A crossbar ties each left leg of a drone to the right one, and this fitting joins the bar to the leg, a 28 mm aluminium tube that must not be drilled there. The bar ends in a flat tang, 4 mm thick, with a hole for an M4 bolt whose axis lies 24 mm from the leg's axis and square to it. The tang meets the leg at 19° off square in front and 21° at the rear, and one fitting has to serve both. In a hard landing the legs spread and pull on the bar with about 440 N; 1,200 a year are wanted, for wet fields.

Since the leg can't be drilled, the fitting has to grip it. It is a slit band with two ears, and the bolt that holds the crossbar also draws the band shut. One bolt does both jobs.

The gap between the ears is 5.4 mm and the tang is 4 mm, so the ears can close by 1.4 mm. The band's bore is 28.2 mm and needs only about 0.6 mm of that to grip the 28 mm tube. The rest covers tolerances.

The tang turns about the bolt, so the same fitting takes 19° and 21°.

The profile is constant along the leg, which makes it an extrusion: 6061-T6, sawn to 25 mm, slit, drilled and anodised. The band is 2.4 mm thick and the ears are 2.5 mm, and the ears reach 31 mm from the leg's axis, 7 mm past the bolt.

The model, in build123d:

```python
"""Tee. A slit band on the leg; the crossbar's bolt draws it shut."""

from typing import NamedTuple
from build123d import *

CLAMP_PLAY = 0.2
LEG_D = 28
TEE_L, TEE_WALL, TEE_GAP, TEE_BOLT, TEE_REACH = 25, 2.5, 5.4, 24, 31
CLEAR = {3: 3.4, 4: 4.5, 5: 5.5, 6: 6.6}
Y = Vector(0, 1, 0)


class Bore(NamedTuple):
    """A drilled hole: depth is that of its full diameter."""
    at: tuple
    along: tuple
    d: float
    depth: float
    tap: float = 0
    tap_depth: float = 0
    pitch: float = 0
    ream: bool = False
    lead_in: float = 0


def drilled(at, along, d, depth, ream=False, lead_in=0):
    return Bore(tuple(at), tuple(along), d, depth, ream=ream, lead_in=lead_in)


def cut_holes(bores):
    tools = []
    for b in bores:
        r, big = b.d / 2, max(b.tap, b.d) / 2
        step = [(big, b.tap_depth), (r, b.tap_depth)] if b.tap else []
        mouth = [(big + b.lead_in, -1), (big + b.lead_in, 0), (big, b.lead_in)] if b.lead_in else [(big, -1)]
        section = Face(Wire.make_polygon([(x, 0, z) for x, z in [(0, -1), *mouth, *step, (r, b.depth), (0, b.depth + 0.6 * r)]]))
        tools.append(Plane(b.at, z_dir=b.along) * Solid.revolve(section, 360, Axis.Z))
    add(tools, mode=Mode.SUBTRACT)


def block(xs, ys, zs, mode=Mode.ADD, r=0, along=Axis.Z):
    box = Solid.make_box(*(abs(b - a) for a, b in (xs, ys, zs)), Plane((min(xs), min(ys), min(zs))))
    add(box.fillet(r, box.edges().filter_by(along)) if r else box, mode=mode)


def outline(points, r=0):
    """A polygon on XY; a third number rounds that corner, r rounds the others."""
    area = sum(a[0] * b[1] - b[0] * a[1] for a, b in zip(points, [*points[1:], points[0]]))
    face = Face(Wire.make_polygon([p[:2] for p in (points if area > 0 else points[::-1])]))
    for p in points:
        if radius := p[2] if len(p) > 2 else r:
            face = face.fillet_2d(radius, [face.vertices().sort_by_distance((p[0], p[1], 0))[0]])
    return face


def tee_section():
    ear = TEE_GAP / 2 + TEE_WALL
    with BuildSketch() as section:
        Circle(LEG_D / 2 + TEE_WALL)
        add(outline([(0, -ear), (TEE_REACH, -ear, 0.5), (TEE_REACH, ear, 0.5), (0, ear)]))
        Circle((LEG_D + CLAMP_PLAY) / 2, mode=Mode.SUBTRACT)
    return section.sketch


def tee_holes():
    return [drilled((TEE_BOLT, TEE_GAP / 2 + TEE_WALL, 0), -Y, CLEAR[4], TEE_GAP + 2 * TEE_WALL + 1)]


with BuildPart() as tee:
    extrude(tee_section(), TEE_L / 2, both=True)
    block((0, TEE_REACH), (-TEE_GAP / 2, TEE_GAP / 2), (-TEE_L, TEE_L), Mode.SUBTRACT)
    cut_holes(tee_holes())

result = tee.part
```
